- Pressure tube of the cylinder that closes a grapple, working at 350 bar.
- Lengths run from the closed end. A base with a 129.8 mm spigot, 9 mm long, is welded on there. Its rim has a bevel too, 10 mm long at the outside.
- A piston with 130 mm seals sweeps from 36 to 352 mm.
- A screwed gland closes the other end: its 130 mm static seal sits at 376 to 381 mm, its M135 × 2 thread reaches to 420 mm, and its rim butts on the tube's end. An M8 screw at 405 mm locks it.
- Oil ports at 28 mm and, 9.5 degrees further round, at 362 mm. They take welded bosses of 34 and 40 mm.
- A valve block sits 95 mm from the axis, on a pad that is welded to the tube from 13 to 133 mm.
- The gland pulls with 289 kN, the base with 465 kN.
- 150 a year.

At 350 bar a tube of 130 mm bore and 160 mm outside is stressed at its bore with 35 × (80² + 65²) / (80² − 65²) = 171 MPa, about half the yield of S355. This steel also takes the welds for base and bosses. I start from drawn tube, 420 mm long.

The gland's thread is wider than the bore, so its seal slides in past the thread, and a cone leads it into the bore. The wall behind the thread is still 12.5 mm: 289,000 / 5,790 = 50 MPa.

At the closed end a bevel opens the whole wall to the weld, with the base's spigot as backing. Each port has a 14 mm hole in a flat seat, cut 3 mm deep, on which its boss stands square. Welding these bosses and the valve block's pad distorts the bore, so honing comes after them all.

The piston's seals cross the port at 362 mm when the piston goes in, and a sharp edge where its hole meets the bore would cut them. So I round that edge to 1 mm, after honing. The rounding ends at 354 mm, 2 mm beyond the seals' sweep.

The part in build123d (millimetres):

```python
"""Barrel. Its closed end is at z = 76, and z runs from there toward the gland."""

import math
from dataclasses import dataclass
from build123d import *

M8 = (8, 1.25, 6.8)
LEAD_IN = 1
PORT_WAY = 14
BORE = 130
BARREL_D = 160
BARREL_Z = 76
BARREL_END = 496
WELD_ROOT_D = 132
BARREL_BEVEL = 4
GLAND_LOCK_Z = 481
GLAND_THREAD = (135, 2)
GLAND_THREAD_Z = 467
VALVE = (120, 116, 50)
VALVE_Z = 89
PAD_TOP = 95
VALVE_Y = 20
VALVE_OUTLET = 15
VALVE_BOSS_D = 34
ROD_PORT_Z = 438
ROD_PORT_EDGE_R = 1  # in the bore, made after honing: the piston's seals cross this edge when the piston goes in
PORT_BOSS_D = 40
PORT_BOSS_SEAT = 77


def polar(radius, angle, centre=(0, 0)):
    return (centre[0] + radius * math.cos(math.radians(angle)), centre[1] + radius * math.sin(math.radians(angle)))


def heading(a, b):
    return math.degrees(math.atan2(b[1] - a[1], b[0] - a[0]))


BASE_PORT_Z = VALVE_Z + VALVE_OUTLET
PIPE_AT = (PAD_TOP + VALVE[2] / 2, VALVE_Y)
ROD_PORT_ANGLE = heading((0, 0), PIPE_AT)
DOWN = (0, 0, -1)
STANDING = (Align.CENTER, Align.CENTER, Align.MIN)


def turned(*profile):
    """The half section of a round piece, from (diameter, z) points."""
    return Face(Wire.make_polygon([(d / 2, 0, z) for d, z in profile]))


@dataclass
class Holes:
    """A pattern of like holes. kind: drilled, flat (bottomed), reamed, bored (a fit, chamfered at both ends), piloted (at its mouth only) or tapped."""

    kind: str
    places: list
    d: float
    depth: float
    way: tuple = DOWN
    thread: tuple = ()
    thread_depth: float = 0
    sink: float = 0
    point: float = 0  # the drill's angle, where a passage ends in it
    lead: tuple = ()  # diameter and depth of a 30 degree lead-in for a seal


def point_height(d, angle):
    return d / 2 / math.tan(math.radians(angle / 2))


def tapped_through(places, thread, thickness, way=DOWN):
    return Holes("tapped", places, thread[2], thickness, way, thread, thickness)


def drill(patterns):
    """Cuts the patterns out of the piece that is being built."""
    for holes in patterns:
        with Locations(*(Plane(place, z_dir=holes.way) for place in holes.places)):
            Cylinder(holes.d / 2, holes.depth, align=STANDING, mode=Mode.SUBTRACT)
            if holes.thread:
                Cylinder(holes.thread[0] / 2, holes.thread_depth, align=STANDING, mode=Mode.SUBTRACT)
            if holes.point:
                with Locations((0, 0, holes.depth)):
                    Cone(holes.d / 2, 0, point_height(holes.d, holes.point), align=STANDING, mode=Mode.SUBTRACT)
            if holes.sink:
                Cone(holes.sink / 2, holes.d / 2, (holes.sink - holes.d) / 2, align=STANDING, mode=Mode.SUBTRACT)
            if holes.lead:
                with Locations((0, 0, holes.lead[1])):
                    Cone(holes.lead[0] / 2, holes.d / 2, point_height(holes.lead[0] - holes.d, 60), align=STANDING, mode=Mode.SUBTRACT)
            if holes.kind in ("bored", "piloted"):
                Cone(holes.d / 2 + LEAD_IN, holes.d / 2, LEAD_IN, align=STANDING, mode=Mode.SUBTRACT)
            if holes.kind == "bored":
                with Locations((0, 0, holes.depth - LEAD_IN)):
                    Cone(holes.d / 2, holes.d / 2 + LEAD_IN, LEAD_IN, align=STANDING, mode=Mode.SUBTRACT)


def radial(angle, radius, z):
    """Place and way of a hole that points at the z axis."""
    return [(*polar(radius, angle), z)], (*polar(-1, angle), 0)


BARREL_PROFILE = [(WELD_ROOT_D, BARREL_Z), (BARREL_D, BARREL_Z + BARREL_BEVEL), (BARREL_D, BARREL_END - 1), (BARREL_D - 2, BARREL_END)]
BARREL_BORE = [(BORE, BARREL_Z), (BORE, GLAND_THREAD_Z - 6), (GLAND_THREAD[0] - 2, GLAND_THREAD_Z - 2), (GLAND_THREAD[0], GLAND_THREAD_Z - 2), (GLAND_THREAD[0], BARREL_END)]
BARREL_WALL = (BARREL_D - BORE) / 2
BASE_PORT, ROD_PORT, GLAND_LOCK = radial(0, BARREL_D / 2, BASE_PORT_Z), radial(ROD_PORT_ANGLE, BARREL_D / 2, ROD_PORT_Z), radial(90, BARREL_D / 2, GLAND_LOCK_Z)
BARREL_HOLES = [
    Holes("flat", BASE_PORT[0], VALVE_BOSS_D + 1, BARREL_D / 2 - PORT_BOSS_SEAT, BASE_PORT[1]),
    Holes("drilled", BASE_PORT[0], PORT_WAY, BARREL_WALL + 2, BASE_PORT[1]),
    Holes("flat", ROD_PORT[0], PORT_BOSS_D + 1, BARREL_D / 2 - PORT_BOSS_SEAT, ROD_PORT[1]),
    Holes("drilled", ROD_PORT[0], PORT_WAY, BARREL_WALL + 2, ROD_PORT[1]),
    tapped_through(GLAND_LOCK[0], M8, BARREL_WALL, GLAND_LOCK[1]),
]

with BuildPart() as barrel:
    revolve(turned(*BARREL_PROFILE, *reversed(BARREL_BORE)), Axis.Z)
    drill(BARREL_HOLES)
    rod_port_edge = barrel.edges().filter_by(GeomType.LINE, reverse=True).sort_by_distance((*polar(BORE / 2, ROD_PORT_ANGLE), ROD_PORT_Z))[0]
    fillet(rod_port_edge, ROD_PORT_EDGE_R)

result = barrel.part
```
